A toy robot's fixed arm is a row of soft red balls that get smaller toward the hand. This is the last of them, between the ball before it and the hand.

Distances run along the arm from the centre of the ball before it.
- That ball is 11.8 mm in diameter; the first one in the row is 12.8 mm. They touch as if pressed together by hand.
- The hand begins as a round bar, 3.7 mm thick, whose middle crosses the arm's axis at 11.1 mm. From there it curves away from the arm at a radius of 5.1 mm.
- It holds a hand of under 1 g, and must not come off in normal play.
- Light, soft, matt, red right through.
- 100,000 a year, two for each toy.

Continuing the taper from 12.8 and 11.8 mm, I choose a ball of 10.2 mm, centred 6.9 mm along. It overlaps both neighbours, so each leaves a dent in it.

Toward the body that is a dish about 8.5 mm wide and 1.8 mm deep. Toward the hand it is a groove, 2.75 mm deep, which takes the bar past its middle and sets the hand's direction. Glue then holds on curved faces that also lock by shape.

Along the axis, the foam left between dish and groove is 2.35 + 1.0 = 3.35 mm. Our foam moulding fills from about 3 mm, so that is enough, but only just. The two neighbours set it, not this ball's size or place. The foam is pressed while soft, and cures in a mould parted round the widest line. Apart from the groove it is round, so it can be turned on the arm to suit the pose of either hand.

The part in CadQuery (millimetres):

```python
"""Small bead. The origin is its own centre, 6.9 mm along the arm from the brief's datum; +Z points to the hand, here called the claw."""

import math
import cadquery as cq

BEAD_D, BEAD_STEP = (12.8, 11.8, 10.2), (7, 7.9, 6.9)
CLAW_R, CLAW_ROOT_D, CLAW_TIP_D, CLAW_ANGLE, CLAW_STEP = 5.1, 3.7, 6, 94, 4.2


def polar(r, angle, about=(0, 0)):
    return about[0] + r * math.cos(math.radians(angle)), about[1] + r * math.sin(math.radians(angle))


def arm_bead(k):
    """Each bead is dished by the one before it."""
    bead = cq.Workplane("XY").sphere(BEAD_D[k] / 2)
    if k:
        bead = bead.cut(cq.Workplane("XY").sphere(BEAD_D[k - 1] / 2).translate((0, 0, -BEAD_STEP[k])))
    return bead


def make_small_bead():
    dent = make_claw().rotate((0, 0, 0), (0, 1, 0), -90).translate((0, 0, CLAW_STEP + CLAW_R))
    return arm_bead(2).cut(dent)


def make_claw():
    """A roll bent to a U that opens toward +X, thin in the middle and swollen at the finger tips."""
    root, tip = CLAW_ROOT_D / 2, CLAW_TIP_D / 2
    rows = [(CLAW_ANGLE * k / 7, root + (tip - root) * math.sin(math.pi * k / 14) ** 2) for k in range(8)]
    rows += [(CLAW_ANGLE + math.degrees(tip * math.sin(math.radians(a)) / CLAW_R), tip * math.cos(math.radians(a))) for a in (22, 42, 58, 72, 84)]
    sections = []
    for angle, r in [(-a, r) for a, r in rows[:0:-1]] + rows:
        plane = cq.Plane(
            origin=(*polar(CLAW_R, 180 + angle), 0),
            xDir=(*polar(-1, 180 + angle), 0),
            normal=(*polar(1, 270 + angle), 0),
        )
        sections.append(cq.Workplane(plane).circle(r).val())
    return cq.Workplane(obj=cq.Solid.makeLoft(sections))


result = make_small_bead()
```
